This part stands a small soldering aid on the bench and is its ballast; 100,000 are needed a year. It carries the arms on one pressed-in steel stud, whose axis is horizontal, 47.5 mm above the bench, with its ball centre 32 mm ahead of the heel edge. Measured back from the ball centre, the stud has a 7.94 mm shoulder from 8 to 10 mm, ending in a 118° cone, then a 6.29 mm shank to 19 mm with a knurl 6.39 mm over its crests. The arms and work weigh 2.7 N and may hang well off to any side, and the joint can put 0.4 N m into the stud. The part may cover 60 x 60 mm of bench and should weigh 200 to 300 g. It meets flux and sweaty hands indoors.

Weight is the function, so I use cast iron: about 230 g in one pour, upright included. It is cast in green sand and painted black.

The foot is 50 mm long, 43 mm wide at the heel and 50 mm across two toes. The notch between the toes saves iron without moving the tipping edge. The foot's sides have 2° of draft and the upright narrows towards its top, so the pattern lifts straight out without a core. Edges are rounded 1.2 mm, and the upright's root has a 1.5 mm fillet.

At the stud the upright is 11 mm thick. The hole is reamed to 6.35 mm: the shank slips in and only the knurl bites, which spares the brittle iron. An 8.2 mm spot with a 118° floor, about 1.9 mm deep, gives the shoulder a machined stop whatever the cast face does. Behind the rounded edge at its mouth, the thinnest iron round the spot is 2.4 mm, at the top.

The part in FreeCAD (millimetres):

```python
"""Base."""

from math import copysign, degrees, radians, sin, tan

import FreeCAD as App
import Part
from FreeCAD import Vector

FOOT_L, HEEL_W, TOES_W, NOTCH_W, HEEL_H, TOE_H = 50, 43, 50, 21, 13.5, 11.5
FOOT_R, CAST_R, ROOT_R, DRAFT = 4, 1.2, 1.5, 2
NOTCH_X, NOTCH_ROOT_W = 29.5, 19
POST_TOP, POST_TOP_W, POST_TOP_R, POST_FOOT_W, POST_SWEEP = 54, 13.5, 7, 25, 15
POST_SIDE = [(0.7, 12.2), (26.5, 10.5), (23.5, 55), (13.7, 55), (10.5, 18.5)]  # heel, front, top, knee
STUD_X, STUD_Z, STUD_HOLE, STUD_L = 13, 47.5, 6.35, 11
SHOULDER_L, SPOT_D, SPOT_ANGLE = 2, 8.2, 118  # the stud's coned shoulder stops in a spot, sunk deeper than the cast skin wanders
BAR_D = 7.938
SPOT_SLOPE = tan(radians(90 - SPOT_ANGLE / 2))
SPOT_X = STUD_X + STUD_L - SHOULDER_L + (SPOT_D - BAR_D) / 2 * SPOT_SLOPE
drilled = True


def drafted_block(points, radius, height, draft):
    """Block on a counterclockwise outline with rounded corners, narrowing upwards."""
    inset = height * tan(radians(draft))
    faces, arcs = [], []
    for before, corner, after in zip(points[-1:] + points[:-1], points, points[1:] + points[:1]):
        a = (before - corner).normalize()
        b = (after - corner).normalize()
        half_angle = a.getAngle(b) / 2
        centre = corner + (a + b).normalize() * (radius / sin(half_angle))
        reach = radius / tan(half_angle)
        middle = centre + (corner - centre).normalize() * radius
        lower = [corner + a * reach, middle, corner + b * reach]
        # outer corners tighten towards the top, inner ones widen
        turn = copysign(1, b.cross(a).z)
        scale = (radius - turn * inset) / radius
        upper = [centre + (p - centre) * scale + Vector(0, 0, height) for p in lower]
        arcs.append((lower, upper))
        slant = Part.makeLine(lower[0], upper[0])
        faces.append(slant.revolve(centre, Vector(0, 0, turn), 180 - degrees(2 * half_angle)))

    bottom, top = [], []
    for (lower, upper), (next_lower, next_upper) in zip(arcs, arcs[1:] + arcs[:1]):
        faces.append(Part.Face(Part.makePolygon(
            [lower[2], next_lower[0], next_upper[0], upper[2], lower[2]]
        )))
        bottom += [Part.Arc(*lower).toShape(), Part.makeLine(lower[2], next_lower[0])]
        top += [Part.Arc(*upper).toShape(), Part.makeLine(upper[2], next_upper[0])]
    faces += [Part.Face(Part.Wire(bottom)), Part.Face(Part.Wire(top))]
    return Part.Solid(Part.Shell(faces))


half = [(0, HEEL_W / 2), (FOOT_L, TOES_W / 2), (FOOT_L, NOTCH_W / 2), (NOTCH_X, NOTCH_ROOT_W / 2)]
outline = [(x, -y) for x, y in half] + half[::-1]
slope = App.Placement(
    Vector(0, 0, HEEL_H),
    App.Rotation(Vector(0, 0, 1), Vector(HEEL_H - TOE_H, 0, FOOT_L)),
)
above = Part.makeBox(4 * FOOT_L, 4 * FOOT_L, FOOT_L, Vector(-2 * FOOT_L, -2 * FOOT_L, 0))
above.Placement = slope
foot = drafted_block([Vector(x, y, 0) for x, y in outline], FOOT_R, HEEL_H + 1, DRAFT).cut(above)
foot_top = max(foot.Faces, key=lambda f: f.CenterOfMass.z)
foot = foot.makeFillet(CAST_R, foot_top.Edges)

side = Part.Face(
    Part.makePolygon([Vector(x, -HEEL_W, z) for x, z in POST_SIDE + POST_SIDE[:1]])
).extrude(Vector(0, 2 * HEEL_W, 0))
knee = Vector(POST_SIDE[-1][0], 0, POST_SIDE[-1][1])
side = side.makeFillet(
    POST_SWEEP, [e for e in side.Edges if (e.CenterOfMass - knee).Length < 0.01]
)
front = Part.Face(
    Part.makePolygon([
        Vector(0, -POST_FOOT_W / 2, 0),
        Vector(0, POST_FOOT_W / 2, 0),
        Vector(0, POST_TOP_W / 2, POST_TOP),
        Vector(0, -POST_TOP_W / 2, POST_TOP),
        Vector(0, -POST_FOOT_W / 2, 0),
    ])
).extrude(Vector(FOOT_L, 0, 0))
front = front.makeFillet(
    POST_TOP_R,
    [e for e in front.Edges if e.BoundBox.XLength > 1 and e.CenterOfMass.z > POST_TOP - 1],
)
post = side.common(front)
post_edges = []
for e in post.Edges:
    z1, z2 = e.Vertexes[0].Z, e.Vertexes[-1].Z
    if max(z1, z2) > HEEL_H and abs(z1 - z2) > 0.1:
        post_edges.append(e)
post = post.makeFillet(CAST_R, post_edges)

# the root, where the post meets the top of the foot
root = App.BoundBox(2, -POST_FOOT_W / 2, TOE_H, NOTCH_X - 2, POST_FOOT_W / 2, HEEL_H)
base = foot.fuse(post).removeSplitter()
base = base.makeFillet(ROOT_R, [e for e in base.Edges if root.isInside(e.CenterOfMass)])

if drilled:
    profile = [
        (0, 0),
        (0, STUD_HOLE / 2),
        (SPOT_X - (SPOT_D - STUD_HOLE) / 2 * SPOT_SLOPE, STUD_HOLE / 2),
        (SPOT_X, SPOT_D / 2),
        (FOOT_L, SPOT_D / 2),
        (FOOT_L, 0),
    ]
    drill = Part.Face(
        Part.makePolygon([Vector(x, 0, STUD_Z + r) for x, r in profile + profile[:1]])
    ).revolve(Vector(0, 0, STUD_Z), Vector(1, 0, 0), 360)
    base = base.cut(drill)

result = base
Part.show(result)
```
